- One of four legs that hook under a tray's edge and lift it.
- Datum: the gripper's mounting face, z = 0, with z pointing up.
- The leg's inner face closes up to the tray's edge. The tray's underside hangs at z = −104, and 8 mm feet leave that much room beneath it when it stands.
- Bolts to the edge of a 12 mm jaw plate, z = −28 to −40, with two M6 threads 18 mm apart at mid-thickness.
- A 28 mm locating pin is screwed to the inner face at z = −76, by one M6 screw from behind.
- The leg slides under a fixed plate whose underside is at z = −12.
- Load: 350 N on the hook if the tray rests on two legs only.
- Light, as it counts as payload. 800 a year.

A hook under a standing tray has 8 mm to work in, so the toe is 6 mm thick and clears the floor by 2 mm. It reaches 12 mm under the tray, with a 2 mm chamfer to find its way in. Taken at the tip, 350 N × 12 mm / 336 mm³ is 12.5 MPa, easy for 6061.

The body is 16 mm thick, 56 mm wide and 96 mm long, and stops 2 mm below the fixed plate. The jaw's edge sits in a rebate 3 mm deep: should the screws slip, the tray hangs on that shoulder and not on their threads. Screw heads are sunk 7 mm into the back, so nothing catches on neighbouring trays.

Toe and rebate are on one face, so the leg is milled from sawn flat bar in two clampings: that face first, then the screw holes from behind. All four legs are the same piece.

The model, in CadQuery:

```python
"""Leg. Here z = 0 is its top, 14 mm below the gripper's mounting face; x = 0 is its inner face, and the toe points to -x."""

import cadquery as cq

CLEAR = {3: 3.4, 4: 4.5, 5: 5.5, 6: 6.6, 8: 9, 10: 11, 12: 13.5, 20: 22}
COUNTERBORE = {3: 6.5, 4: 8, 5: 10, 6: 11, 8: 14, 10: 17.5}

TRAY, TRAY_T, TRAY_POST, TRAY_POST_INSET = (340, 365), 10, 45, 16
GRIPPER = (420, 270, 12)
LEG_Y, LEG, LEG_TOP, LEG_TOE, TOE_CHAMFER, LEG_REBATE, LEG_PLAY, LEG_SCREWS = 107, (16, 56, 96), -14, (12, 6), 2, 3, 0.4, (-9, 9)
TRAY_PIN_PLAY = 0.5
TRAY_PIN_D = 2 * (TRAY[1] / 2 - TRAY_POST_INSET - TRAY_POST - TRAY_PIN_PLAY - LEG_Y)
TRAY_PIN_Z = LEG_TOE[1] - LEG[2] + TRAY_T + TRAY_PIN_D / 2 + 4
MINI_BLOCK = (58.8, 32, 16)
JAW_T = 12
JAW_Z = -GRIPPER[2] - MINI_BLOCK[2]
LEG_JAW_Z = JAW_Z - JAW_T / 2 - LEG_TOP
LEG_HOLES = [(y, LEG_JAW_Z) for y in LEG_SCREWS] + [(0, TRAY_PIN_Z)]

thickness, width, length = LEG
piece = (
    cq.Workplane("XZ")
    .polyline([(0, 0), (thickness, 0), (thickness, -length), (-LEG_TOE[0], -length), (-LEG_TOE[0], LEG_TOE[1] - length), (0, LEG_TOE[1] - length)])
    .close()
    .extrude(width / 2, both=True)
    .edges("|Y and <X")
    .chamfer(TOE_CHAMFER)
)
rebate = cq.Workplane("XY", origin=(0, 0, LEG_JAW_Z)).box(LEG_REBATE, width, JAW_T + LEG_PLAY, centered=(False, True, True))
piece = piece.cut(rebate)

result = (
    piece.copyWorkplane(cq.Workplane("YZ", origin=(thickness, 0, 0)))
    .pushPoints(LEG_HOLES)
    .cboreHole(CLEAR[6], COUNTERBORE[6], 7)
)
```
